Inside a linear bushing for a 20 mm shaft, 3.175 mm balls circulate in five closed loops. You design the piece that guides them. Datum: the axis, the mid-length plane, and the first loaded row on +x.

The steel sleeve around it has five lands 72° apart, 26.35 mm across and 3 mm wide, with 20° flanks down to a 28.9 mm bore. They are parallel over 27.6 mm and ramp away beyond z = ±15. Nine balls should bear on each land. The piece slides in along the lands from one end, must not turn, and is shut in by rings with inner faces at z = ±19.8 and a 26.9 mm bore.

Balls must stay in when the shaft is out. It works greased, at -20 to 80 °C, and should be light. We make 50,000 a year. Our plastics tools take at most four side slides, square to each other.

One acetal moulding does it: light, slippery, and with no joints in the ball path. Each loop is a flat oval with 28.62 mm straights, nine balls long, and turns of 2.65 mm radius. Being flat, it carries the returning balls 1.15 mm clear of the shaft, over a closed floor.

Four slides must form five loops, so one slide makes two. Hidden track walls flare toward their slide, by up to 38°, while the round floors stay alike. Slots 2.7 mm wide let the balls touch the shaft but not fall out. The bore is 20.4 mm in the middle and drafts open both ways.

Keyways run end to end with 0.2 mm of play round the lands. The outside is 28.7 mm and the length 39.2 mm. At 80 °C acetal outgrows the steel by about 0.17 mm across and 0.23 mm along, within the nominal play; an oversize moulding could bind. The drawing lets the outside reach 28.82 mm, which at 80 °C is 0.09 mm too big for the 28.9 mm bore: its limits of +0.12 and -0.04 mm must become 0 and -0.16 mm. Pockets between the loops even out the wall.

The model, in CadQuery:

```python
"""Retainer. Origin in the middle of the bushing; the first loaded lane lies on +x."""

from math import cos, radians, sin, tan
import cadquery as cq

SHAFT_D = 20
LENGTH = 45
CIRCUITS = 5
BALL_D = 3.175  # 1/8 inch
BALL_PITCH = 3.18
ROW_BALLS = 9
TURN_R = 2.65
SECTOR = 360 // CIRCUITS
ROW_R = (SHAFT_D + BALL_D) / 2
STRAIGHT = ROW_BALLS * BALL_PITCH
END = LENGTH / 2
MOUTH_D = 29.2
RACE_D = SHAFT_D + 2 * BALL_D
LAND_W = 3
LAND_FLANK = 20
RELIEF_D = 28.9
SEAL_SUNK = 0.3
SEAL_T = 1.6
SEAL_Z = END - SEAL_SUNK - SEAL_T
RING_T = 0.8
RING_Z = SEAL_Z - RING_T
RETAINER_BORE, BORE_DRAFT = 20.4, 0.5  # in the middle, where the mould's two pins meet
RETAINER_D, RETAINER_L = RELIEF_D - 0.2, 2 * RING_Z - 0.4  # room for the acetal to grow at 80 C
RETAINER_LEAD = 0.5
WALL_DRAFT, MOULD_CORNER = 2, 0.4
SLOT_W = 2.7  # narrower than a ball, and wide enough that the lips fill beside the drafted bore
SLOT_TURN = 95  # the slot follows the track into each turn until the floor is thick enough to fill
TRACK_W, RIB_TOP = 3.35, 0.6  # RIB_TOP: the least width of the rib between a track's two lanes
SLOT_TOP_R = ROW_R - 0.95  # just above the slot's lips
KEY_PLAY = 0.2  # round the land
POCKET_W, POCKET_L, POCKET_CORNER = 2.6, 37, 1
POCKET_AT, POCKET_R = 25, 12.9  # degrees from the loaded row, and from the axis
SLIDE_PITCH = 90


def lean(angle):
    """Degrees from the retainer's radius at this angle to the way of the slide that forms it."""
    return SLIDE_PITCH * round(angle / SLIDE_PITCH) - angle


def land_outline(play=0, flanks=(LAND_FLANK, LAND_FLANK)):
    """A wedge across one land, from inside the race to beyond the relief; flanks: its angles on +y and -y."""
    left, right = ([(x, side * (LAND_W / 2 + play + (x - RACE_D / 2) * tan(radians(flank)))) for x in (RACE_D / 2 - 1, MOUTH_D / 2)]
                   for side, flank in zip((1, -1), flanks))
    return right + left[::-1]


def retainer_tube():
    half = RETAINER_L / 2
    mouth = RETAINER_BORE / 2 + (half - RETAINER_LEAD) * tan(radians(BORE_DRAFT))
    end = [(RETAINER_D / 2, half), (mouth + RETAINER_LEAD, half), (mouth, half - RETAINER_LEAD)]
    return (
        cq.Workplane("XZ")
        .polyline([*end, (RETAINER_BORE / 2, 0), *[(r, -z) for r, z in end[::-1]]])
        .close()
        .revolve(360, (0, 0, 0), (0, 1, 0))
    )


def lane(inner, outer):
    """Half an oval track about its own middle, open toward +x: a round floor, and walls that flare by these angles."""
    r, a, b = TRACK_W / 2, radians(inner), radians(outer)
    start, end = (-r * sin(a), TURN_R - r * cos(a)), (-r * sin(b), TURN_R + r * cos(b))
    rib = min(BALL_D, (TURN_R - RIB_TOP / 2 - r / cos(a)) / tan(a))
    room = (
        cq.Workplane("XY")
        .moveTo(*start)
        .threePointArc((-r, TURN_R), end)
        .lineTo(TRACK_W, TURN_R + r / cos(b) + TRACK_W * tan(b))
        .lineTo(TRACK_W, 0)
        .lineTo(rib, 0)
        .lineTo(rib, TURN_R - r / cos(a) - rib * tan(a))
        .close()
        .extrude(STRAIGHT / 2)
        .faces(">Z").wires().toPending()
        .revolve(90, (0, 0, STRAIGHT / 2), (1, 0, STRAIGHT / 2))
    )
    if outer > WALL_DRAFT:
        tip = STRAIGHT / 2 + TURN_R + r / cos(radians(WALL_DRAFT))  # the end wall stays upright
        end_wall = cq.Plane((0, 0, tip), (0, 1, 0), (-tan(radians(WALL_DRAFT)), 0, 1))
        room = room.cut(cq.Workplane(end_wall).rect(6 * TRACK_W, 6 * TRACK_W).extrude(3 * TRACK_W))
    return room.mirror("XY", union=True)


def circuit_room(slide):
    """The room of one circuit, its loaded lane on +x, for a slide that leaves at this angle."""
    loaded, back = (WALL_DRAFT + max(side * slide, 0) for side in (1, -1))
    room = (
        lane(max(loaded, back), loaded)
        .union(lane(max(loaded, back), back).rotate((0, 0, 0), (1, 0, 0), 180))
        .translate((ROW_R, -TURN_R, 0))
    )

    # the slot through which the loaded balls reach the shaft
    w, turn = SLOT_W / 2, radians(SLOT_TURN)
    (outer_y, outer_z), (inner_y, inner_z) = (
        (r * cos(turn) - TURN_R, STRAIGHT / 2 + r * sin(turn)) for r in (TURN_R + w, TURN_R - w)
    )
    slot = (
        cq.Workplane("YZ", origin=(SLOT_TOP_R, 0, 0))
        .moveTo(w, -STRAIGHT / 2)
        .lineTo(w, STRAIGHT / 2)
        .tangentArcPoint((outer_y, outer_z), relative=False)
        .tangentArcPoint((inner_y, inner_z), relative=False)
        .tangentArcPoint((-w, STRAIGHT / 2), relative=False)
        .lineTo(-w, -STRAIGHT / 2)
        .tangentArcPoint((inner_y, -inner_z), relative=False)
        .tangentArcPoint((outer_y, -outer_z), relative=False)
        .tangentArcPoint((w, -STRAIGHT / 2), relative=False)
        .close()
        .val()
    )
    way = cq.Vector(cos(radians(slide)), sin(radians(slide)), 0)
    room = room.union(cq.Workplane(obj=cq.Solid.extrudeLinear(slot, [], way * -BALL_D)))

    # the keyway straddles the land
    race = (
        cq.Workplane("XY", origin=(0, 0, -END))
        .circle(RACE_D / 2 - KEY_PLAY)
        .extrude(2 * END)
        .rotate((0, 0, 0), (0, 0, 1), 180)
    )
    keyway = (
        cq.Workplane("XY", origin=(0, 0, -END))
        .polyline(land_outline(KEY_PLAY, (max(LAND_FLANK, loaded), max(LAND_FLANK, back))))
        .close()
        .extrude(2 * END)
        .cut(race)
        .edges("|Z").edges("not >X")
        .fillet(MOULD_CORNER)
    )
    return room.union(keyway)


# evens the wall between two circuits
pocket = (
    cq.Workplane("YZ", origin=(-POCKET_W / 2, 0, 0))
    .slot2D(POCKET_L, POCKET_W, 90)
    .extrude(2 * POCKET_W, taper=-WALL_DRAFT)
    .faces("<X").edges()
    .fillet(POCKET_CORNER)
)

retainer = retainer_tube()
for row in range(0, 360, SECTOR):
    retainer = retainer.cut(circuit_room(lean(row)).rotate((0, 0, 0), (0, 0, 1), row))
    retainer = retainer.cut(
        pocket.rotate((0, 0, 0), (0, 0, 1), lean(row + POCKET_AT))
        .translate((POCKET_R, 0, 0))
        .rotate((0, 0, 0), (0, 0, 1), row + POCKET_AT)
    )

result = retainer
```
